This is the body of a small insect trap. It carries everything above it and encloses the drive that reopens the trap. Heights z are from the bench, radii R from the vertical axis, angles from +x.

- Base disc: top at z 3, central hole 7.0; 2.2 tapping screws rise at R16.3, at 18.8°, 162° and 255°.
- Rotor: bush bore 7.1, z 3 to 8.3. It swings 36°; its 4.0 crank ends rest at R15.3/34° and R15.8/289°.
- Fixed 1.6 spring pins: R15.3/140° (up to 15 N) and R16.6/199° (8.4 N), springs at z 5.1.
- Posts at 90°, 210° and 330°, one for each petal of the trap: inner face R18.8, 2.4 wide, height set by ±0.4, one 2.2 screw each at z 13.
- M2.5 cord screws: R19.5, z 7.9, at 103°, 223° and 343°, parallel to the posts' radii. Their 3.2 hex heads start 1 out, and must travel 0.9 in or out to set the cords.
- Frame on top at z 10, along 35°: 7.0 pilot, 1.8 peg 8 behind the axis, screw 13 ahead.
- Leads: two 0.5 wires that heat one spring leave through the wall at 3°, z 7. Two 0.25 sensor wires come off the frame and leave over the deck at 15°. Both pairs are tied to the hub.

A 4 mm bolt assembly passes up the axis. One spring gets hot. Five a year.

So many positions must agree that I make the hub in one piece. At five a year that means powder-printed PA12, with the cord screws' holes tapped afterwards.

It is a cup 39 across and 7 high, open downward so that powder comes out and the rotor goes in. The wall is 1.2 and the deck 1.4. A 6.8 journal hangs from the deck for the rotor's bush. It runs 1.5 into the base disc to centre it, and its 5.2 bore lets the bolt and a driver through.

Bosses on the wall take the screws and spring pins. The screw boss at 18.8° also stops the rotor at rest, and a 2.4 boss ends its swing.

Each post gets a lug up to z 17, with a key groove and a notch in the rim. Both leave 0.4 below the post for its adjustment. The frame's peg sits in a slot, so it only sets the angle while the pilot centres. Vents 1 wide let heat out but no bee in.

The cord screws' holes meet the round wall 13° off square, so beside each hole a plain wall would stand 0.33 proud under the head's corner. The heads would touch it after 0.67 of the 0.9 that they must travel inward. Toward the post, where the wall rises, each hole therefore has a flat 2.15 wide, square to its axis and level with the wall at the hole's centre. It cuts up to 0.37 deep, runs out at the deck's edge, and leaves 0.1 under the head at the end of its travel.

The screws' inner ends start level with the ends of their bosses, and reach 0.55 above the deck's underside. In holes no longer than the bosses they would run straight into the deck. So each hole goes on for 2.5 past its boss, 0.9 for the travel and the rest for the tap's lead. Above the thread 0.85 of the deck is left.

CAD program (build123d, mm):

```python
"""Hub. Drawn at its height in the product, open toward the foot, which is the base disc."""

import math
from build123d import *

FOOT_T = 3
HUB_D, HUB_H = 39, 7
DECK = FOOT_T + HUB_H
STATIONS = (0, 120, 240)  # turn of each petal's post about the axis; the first stands at +y
HUB_WALL, DECK_T = 1.2, 1.4
CEILING = DECK - DECK_T
JOURNAL_D, JOURNAL_BORE, SPIGOT = 6.8, 5.2, 1.5  # carries the rotor, centres the foot and admits a PH0 driver
BOSS_R, BOSS_D, FOOT_PILOT = 16.3, 4.6, 5.8  # for the foot screws
LUG_W, LUG_IN, LUG_TOP, LUG_BEVEL = 5, 13.9, 17, 1.8
CLIP_AT, CLIP_R = 15, 17  # eye on the deck to which the sensor's leads are tied
LEAD_AT, LEAD_Z, LEAD_HOLE = 3, 7, 1.4  # the heating leads are knotted behind this hole
PRINT_PLAY = 0.2
LEAD_IN = 0.3
SCREW_PILOT = 1.75
SCREW_CLEAR = 2.4
SCREW_SINK = 4.5
PETAL_R = 20.5
POST_W, POST_T = 2.4, 1.7
POST_IN = PETAL_R - POST_T
POST_SCREW_Z = 13
TENON_H = 2
POST_SET = 0.4  # each post slides up or down so far, to set its petal
KEY_W, KEY_H, KEY_FROM = 1.4, 0.8, 15  # with the tenon, keeps the post upright while it slides
FRAME_TURN = 35
TALL_X = 13
SHORT_X = -8
BLEND = 1
PILOT_D = 7
PILOT_H = 0.6
PEG_D = 1.8
PEG_SLOT = 2.8  # the peg's slot in the deck runs along the bar, so that the peg only clocks the frame
ROTOR_SWING = 36
TIE_R = 6.2
TIE_AT = 116
CRANK_R, CRANK_D, SPRING_Z, EYE_GAP = 15.3, 4, 5.1, 0.1  # the shape-memory spring hangs on two steel pins at this radius
BIAS_R, BIAS_ANCHOR_R, BIAS_Z = 15.8, 16.6, 5.15  # the bias spring hangs on two more, midway between the foot and the rotor's disc
PULL_AT, PULL_ANCHOR, BIAS_AT, BIAS_ANCHOR = 34, 140, 289, 199  # angles of each spring's crank and fixed pin
HOOK_D = 1.6
SMA_EYE_T = 0.4
HEADS_Z = SPRING_Z - SMA_EYE_T / 2 - EYE_GAP
PULL_FROM, BIAS_FROM = (2 * z - HEADS_Z for z in (SPRING_Z, BIAS_Z))  # each spring lies midway between its pins' heads and their bosses
STOP_D = 2.4  # ends the swing at the bias crank; the first foot screw's boss is the stop at rest
STOP_AT = BIAS_AT + ROTOR_SWING + 2 * math.degrees(math.asin((CRANK_D + STOP_D) / 4 / BIAS_R))
REST_AT = PULL_AT - math.degrees(math.acos((CRANK_R ** 2 + BOSS_R ** 2 - (CRANK_D + BOSS_D) ** 2 / 4) / (2 * CRANK_R * BOSS_R)))
BOSSES = (REST_AT, 162, 255)  # they stand clear of the springs, and let the foot fit one way only
VENTS, VENT_W, VENT_H = (58, 68, 78), 1, 3.5  # in the rear wall
CORD_Z = 7.9
CORD_OUT_AT = 103
GUIDE_D = 2.5
GUIDE_PITCH = 0.45
GUIDE_L = 4.5
GUIDE_OUT = 1
GUIDE_BOSS = 4.3  # also the width of the cut under each cord screw's head, half of which meets the wall and leaves a flat
GUIDE_RUN = 2.5  # each hole goes on so far past its boss, for the screw's travel and the tap's lead
UP = (Align.CENTER, Align.CENTER, Align.MIN)
DOWN = (Align.CENTER, Align.CENTER, Align.MAX)


def polar(r, angle, z=0):
    return Vector(r * math.cos(math.radians(angle)), r * math.sin(math.radians(angle)), z)


def led_in_hole(d, depth=None):
    CounterSinkHole(d / 2, d / 2 + LEAD_IN, depth, counter_sink_angle=90)


def from_below(point):
    return Location(point, (180, 0, 0))


FRAME = Rot(0, 0, FRAME_TURN)
CORD_OUT = polar(HUB_D / 2, CORD_OUT_AT, CORD_Z)
CORD_WAY = (CORD_OUT - polar(TIE_R, TIE_AT + ROTOR_SWING / 2, CORD_Z)).normalized()
GUIDE_SEATS = [Rot(0, 0, turn) * Plane(CORD_OUT, x_dir=Vector(0, 0, 1).cross(CORD_WAY), z_dir=CORD_WAY).location for turn in STATIONS]
ANCHORS = [polar(CRANK_R, PULL_ANCHOR, PULL_FROM), polar(BIAS_ANCHOR_R, BIAS_ANCHOR, BIAS_FROM)]
HOOK_DEPTH = CEILING - BIAS_FROM

with BuildPart() as hub:
    with Locations((0, 0, FOOT_T)):
        Cylinder(HUB_D / 2, HUB_H, align=UP)
        Cylinder(HUB_D / 2 - HUB_WALL, HUB_H - DECK_T, align=UP, mode=Mode.SUBTRACT)
    # Bosses on the wall: for the foot screws, and shorter ones for the springs' fixed pins and the stop
    for bottom, bosses in ((FOOT_T, [(BOSS_R, angle, BOSS_D) for angle in BOSSES]),
                           (PULL_FROM, [(CRANK_R, PULL_ANCHOR, CRANK_D)]),
                           (BIAS_FROM, [(BIAS_ANCHOR_R, BIAS_ANCHOR, CRANK_D), (BIAS_R, STOP_AT, STOP_D)])):
        with BuildSketch(Plane.XY.offset(bottom)):
            for r, angle, d in bosses:
                with Locations(Rot(0, 0, angle)):
                    SlotCenterPoint((HUB_D / 2, 0), (r, 0), d)
            Circle(HUB_D / 2 - HUB_WALL / 2, mode=Mode.INTERSECT)
        extrude(amount=CEILING - bottom)
    with Locations(*[from_below(polar(BOSS_R, angle, FOOT_T)) for angle in BOSSES]):
        Hole(SCREW_PILOT / 2, FOOT_PILOT)
        Cone(SCREW_PILOT / 2, SCREW_PILOT / 2 + LEAD_IN, LEAD_IN, align=DOWN, mode=Mode.SUBTRACT)
    with Locations(*ANCHORS):
        Cylinder(HOOK_D / 2, HOOK_DEPTH, align=UP, mode=Mode.SUBTRACT)
    # Journal
    with Locations((0, 0, CEILING)):
        Cylinder(JOURNAL_D / 2, CEILING - FOOT_T + SPIGOT, align=DOWN)
    chamfer(hub.edges().sort_by(Axis.Z)[0], LEAD_IN)
    Cylinder(JOURNAL_BORE / 2, DECK, align=UP, mode=Mode.SUBTRACT)
    for turn in STATIONS:
        # Lug for a post, with the groove for its key, and the notch in the rim for its tenon
        with BuildSketch(Plane(Rot(0, 0, turn) * Plane.YZ.location)) as lug:
            Polygon((LUG_IN, DECK), (POST_IN, DECK), (POST_IN, LUG_TOP), (LUG_IN + LUG_BEVEL, LUG_TOP), (LUG_IN, LUG_TOP - LUG_BEVEL), align=None)
            fillet(lug.vertices().group_by(Axis.Y)[1], BLEND)
        extrude(amount=LUG_W / 2, both=True)
        with Locations(Rot(0, 0, turn)):
            with Locations((0, POST_IN, KEY_FROM - POST_SET)):
                Box(KEY_W + PRINT_PLAY, 2 * (KEY_H + PRINT_PLAY), LUG_TOP, align=UP, mode=Mode.SUBTRACT)
            with Locations((0, POST_IN + POST_T / 2, DECK)):
                Box(POST_W + PRINT_PLAY, POST_T, 2 * (TENON_H + POST_SET), mode=Mode.SUBTRACT)
            with Locations(Location((0, POST_IN, POST_SCREW_Z), (-90, 0, 0))):
                led_in_hole(SCREW_PILOT, POST_IN - LUG_IN + 1)
    # Bosses for the cord guides; their holes are sintered at the core size, and tapped
    with Locations(*GUIDE_SEATS):
        with Locations((0, 0, -HUB_WALL / 2)):
            Box(GUIDE_BOSS, GUIDE_BOSS - PRINT_PLAY, GUIDE_L - GUIDE_OUT - HUB_WALL / 2, align=DOWN)
        # Flat that lets the head travel inward; it runs out at the deck's edge
        Box(GUIDE_BOSS, GUIDE_BOSS, GUIDE_OUT, align=UP, mode=Mode.SUBTRACT)
        with Locations((0, 0, GUIDE_OUT)):
            Cylinder((GUIDE_D - GUIDE_PITCH) / 2, GUIDE_L + GUIDE_RUN, align=DOWN, mode=Mode.SUBTRACT)
    # Holes for the frame's pilot and screw, and the slot for its peg
    with Locations(FRAME):
        with Locations((0, 0, DECK)):
            Hole((PILOT_D + PRINT_PLAY) / 2, PILOT_H + PRINT_PLAY / 2)
        with Locations(from_below((TALL_X, 0, CEILING))):
            CounterSinkHole(SCREW_CLEAR / 2, SCREW_SINK / 2, DECK_T, counter_sink_angle=90)
    with BuildSketch(Plane(FRAME * Pos(SHORT_X, 0, DECK))):
        SlotOverall(PEG_SLOT, PEG_D + PRINT_PLAY)
    extrude(amount=-DECK_T, mode=Mode.SUBTRACT)
    # Vents, the eye for the sensor's leads, and the hole for the heating leads
    for angle in VENTS:
        with BuildSketch(Plane(polar(HUB_D / 2, angle, (FOOT_T + CEILING) / 2), x_dir=(0, 0, 1), z_dir=polar(1, angle))):
            SlotOverall(VENT_H, VENT_W)
        extrude(amount=2 * HUB_WALL, both=True, mode=Mode.SUBTRACT)
    with BuildSketch(Plane(polar(CLIP_R, CLIP_AT, DECK), x_dir=polar(1, CLIP_AT + 90), z_dir=polar(1, CLIP_AT))):
        with Locations((0, 0.6)):
            RectangleRounded(3.4, 3, 1)
            Circle(LEAD_HOLE / 2 - 0.1, mode=Mode.SUBTRACT)
    extrude(amount=0.8, both=True)
    with Locations(Plane(polar(HUB_D / 2, LEAD_AT, LEAD_Z), z_dir=polar(1, LEAD_AT)).location):
        led_in_hole(LEAD_HOLE, 2 * HUB_WALL)

result = hub.part
```
